Cover for a mains junction box, carrying the power switch and the fuse. Both are worked from above by a hand reaching in through the fireplace's window.

From the centre of the box's top:
- The box is 130 x 80 mm, with end flanges to ±81 mm and 2.8 mm pilot holes at ±73.6 mm on the long axis.
- A terminal strip, 21 mm along the box and 16.5 mm across, stands in the middle, its top 41 mm down. Its screws and wires need free space above.
- Rocker switch: snaps into a 19.2 x 13 mm cut-out, bezel 21 x 15 mm, 20 mm deep with its tabs.
- Fuse holder: M12 thread, 16 mm head, 15 mm nut, 32 mm deep.
- Damp air; no load but a finger's push. Earthed metal is wanted.
- 200 a year.

A flat plate is enough: the box's flanges support both ends and the only load is a finger. It is laser cut from 1.2 mm galvanised sheet, 162 x 80 mm, with 3 mm corner radii and two 4.5 mm screw holes at ±73.6 mm.

The layout follows from the terminal strip, which takes the middle 21 mm. I put the switch at 35 mm to one side and the fuse at 25 mm to the other, both on the long axis. Their bodies then hang beside the strip, and the space over its clamps stays free for wires.

Between the switch's bezel and the fuse's head there are about 41 mm, so a finger on one does not touch the other. The fuse hole is 12.4 mm for the M12 thread, and the switch has its 19.2 x 13 mm cut-out.

The model, in CadQuery:

```python
"""Junction lid."""

import cadquery as cq

THIN = 1.2
BOX_FLANGE = 16
JUNCTION = (130, 80, 55)
SWITCH_AT, SWITCH_CUT, FUSE_AT, FUSE_M = (-35, 0), (19.2, 13), (25, 0), 12
M4_CLEAR = 4.5


def lid_screws(length):
    return [(s * (length + BOX_FLANGE + THIN) / 2, 0) for s in (-1, 1)]


result = (
    cq.Workplane("XY")
    .rect(JUNCTION[0] + 2 * BOX_FLANGE, JUNCTION[1])
    .extrude(THIN)
    .edges("|Z")
    .fillet(3)
    .cut(cq.Workplane("XY").pushPoints(lid_screws(JUNCTION[0])).circle(M4_CLEAR / 2).extrude(THIN))
    .cut(cq.Workplane("XY").center(*SWITCH_AT).rect(*SWITCH_CUT).extrude(THIN))
    .cut(cq.Workplane("XY").center(*FUSE_AT).circle(FUSE_M / 2 + 0.2).extrude(THIN))
)
```
